A hand drill's crank wheel needs a bearing face that stops it lifting off its axle. The piece sits on the axle's 6 mm end, between the wheel's hub and a fixed retaining clip.

From the hub's top face to the clip's underside is 1.65 mm, and 0.1 to 0.2 mm of that must stay free. The hub's face is 17 mm across. On one side, beyond 4 mm from the axis, part of it is a steel strip lying 0.1 mm lower. The clip is 11 mm across and does not turn.

The gear teeth push the wheel up with about 50 N when the bit jams. Speed is around 60 turns a minute, with a little grease and some dust. Make 20,000 a year.

Fifty newtons over the clip's face is about 1 MPa, and the speed is a slow hand's. Acetal runs well on painted or bare metal at that level, even when the grease has gone, and it moulds in a straight pull with no further work.

Thickness is the size that matters: 1.5 mm in the 1.65 mm gap leaves 0.15 mm free. The 6.3 mm bore turns freely on the axle's end. I make the disc 16.6 mm across, just inside the hub's edge, so it bridges the lower strip and rests on the hub all round the rest.

The upper face has a land 11 mm across, matching the clip. Outside it runs a groove 0.6 mm deep, then a rim.

CAD program (FreeCAD, mm):

```python
"""Thrust washer."""

import FreeCAD as App
import Part
from FreeCAD import Vector

WASHER_R = 8.3
WASHER_T = 1.5
AXLE_END_D = 6
CLIP_R = 5.5

profile = Part.makePolygon([
    Vector(AXLE_END_D / 2 + 0.15, 0, 0),
    Vector(WASHER_R, 0, 0),
    Vector(WASHER_R - 0.1, 0, WASHER_T),
    Vector(WASHER_R - 0.9, 0, WASHER_T),
    Vector(WASHER_R - 1.3, 0, 0.9),
    Vector(CLIP_R + 0.4, 0, 0.9),
    Vector(CLIP_R, 0, WASHER_T),
    Vector(AXLE_END_D / 2 + 0.15, 0, WASHER_T),
    Vector(AXLE_END_D / 2 + 0.15, 0, 0),
])
washer = Part.Face(profile).revolve(Vector(0, 0, 0), Vector(0, 0, 1), 360)

result = washer
Part.show(result)
```
